Design the quarter-turn lever that locks the lid of a steam sterilization tray. There are two per tray, so 2,000 a year.

Datum: the pivot axis, at the outer face of the tray's end wall; outward is positive.
- The wall is 1.5 mm thick with an 8.2 mm round hole. A 6.6 mm square window overlaps one quarter of it: two of its edges lie 1 mm past the axis, the other two 5.6 mm out. It is there to stop the lever at both ends of 90°.
- The lid's flange lies 5 to 6.5 mm out. It has a 13 mm hole with a 10.5 mm slot running to its edge. The lid drops on with the lever open and must be captive once it is turned.
- Inside the wall sit a wave spring, 0.6 mm thick when fitted, and a 17 mm retaining disc with a 3.4 mm hole.

It is turned by wet, gloved fingers, machine washed, and steamed at 134 °C.

The lid has to pass in one position and be trapped in the other, so the stem is a 12 mm round with two flats 9.5 mm apart. The flats slip through the 10.5 mm slot; after a quarter turn the 12 mm round cannot. The stem is 8 mm long, which leaves 1.5 mm between flange and lever.

Behind it an 8 mm journal runs 2.1 mm through the wall. The disc tightens against its end, so the spring always keeps its 0.6 mm. An M3 thread, 7 mm deep, takes the disc's screw.

A lug 2 mm wide, reaching 5.4 mm, swings in the square window and meets an edge at each end. Two 1.6 mm reliefs clear its root corners.

The lever is 6 mm thick and reaches 23 mm from the axis, with a 0.8 mm chamfer for the fingers. I mill it in one piece from 303, which cuts freely and stands the steam once passivated.

CAD program (CadQuery, mm):

```python
"""Latch. Quarter-turn lever: z = 0 on the tray's wall, +z outward. Its flats pass the lid's keyhole; turned, its round locks it.
A lug on the journal stops it open and shut."""

from math import radians, tan
import cadquery as cq

SHEET = 1.5
LATCH_JOURNAL = 8
LATCH_STEM = 12
LATCH_STANDOFF = 8
KEYHOLE_W = 10.5
LATCH_HUB = 17
LATCH_HUB_H = 6
LATCH_ARM = 23
LATCH_WAVE = 0.6
LATCH_LUG = (2, 5.4)

LATCH_INSIDE = SHEET + LATCH_WAVE
LATCH_THREAD = 7
LUG_RELIEF = (1.6, 3.4)

(width, reach), (relief, relief_y) = LATCH_LUG, LUG_RELIEF

journal = cq.Workplane("XY").circle(LATCH_JOURNAL / 2).extrude(-LATCH_INSIDE)
lug = cq.Workplane("XY").center(0, reach / 2).rect(width, reach).extrude(0.1 - SHEET)
reliefs = (
    cq.Workplane("XY")
    .pushPoints([(side * (width + relief - 0.1) / 2, relief_y) for side in (-1, 1)])
    .circle(relief / 2)
    .extrude(-LATCH_INSIDE)
)

stem = (
    cq.Workplane("XY")
    .circle(LATCH_STEM / 2)
    .extrude(LATCH_STANDOFF)
    .intersect(cq.Workplane("XY").rect(KEYHOLE_W - 1, 2 * LATCH_STEM).extrude(LATCH_STANDOFF))
)

arm = (
    cq.Workplane("XY", origin=(LATCH_ARM / 2 - 1.25, 0, LATCH_STANDOFF))
    .slot2D(LATCH_ARM - 2.5 + 5, 5)
    .extrude(LATCH_HUB_H)
)
lever = (
    cq.Workplane("XY", origin=(0, 0, LATCH_STANDOFF))
    .circle(LATCH_HUB / 2)
    .extrude(LATCH_HUB_H)
    .union(arm)
    .edges("|Z")
    .edges(cq.selectors.BoxSelector((7, -3, LATCH_STANDOFF), (9, 3, LATCH_STANDOFF + LATCH_HUB_H)))
    .fillet(4)
    .faces(">Z")
    .edges()
    .chamfer(0.8)
)

thread_end = LATCH_THREAD - LATCH_INSIDE
drill_end = thread_end + 1.5
hole = (
    cq.Workplane("XZ")
    .polyline([
        (0, -LATCH_INSIDE),
        (3 / 2, -LATCH_INSIDE),  # M3
        (3 / 2, thread_end),
        (2.5 / 2, thread_end),
        (2.5 / 2, drill_end),
        (0, drill_end + 2.5 / 2 / tan(radians(140 / 2))),
    ])
    .close()
    .revolve(360, (0, 0), (0, 1))
)

result = journal.union(lug).cut(reliefs).union(stem).union(lever).cut(hole)
```
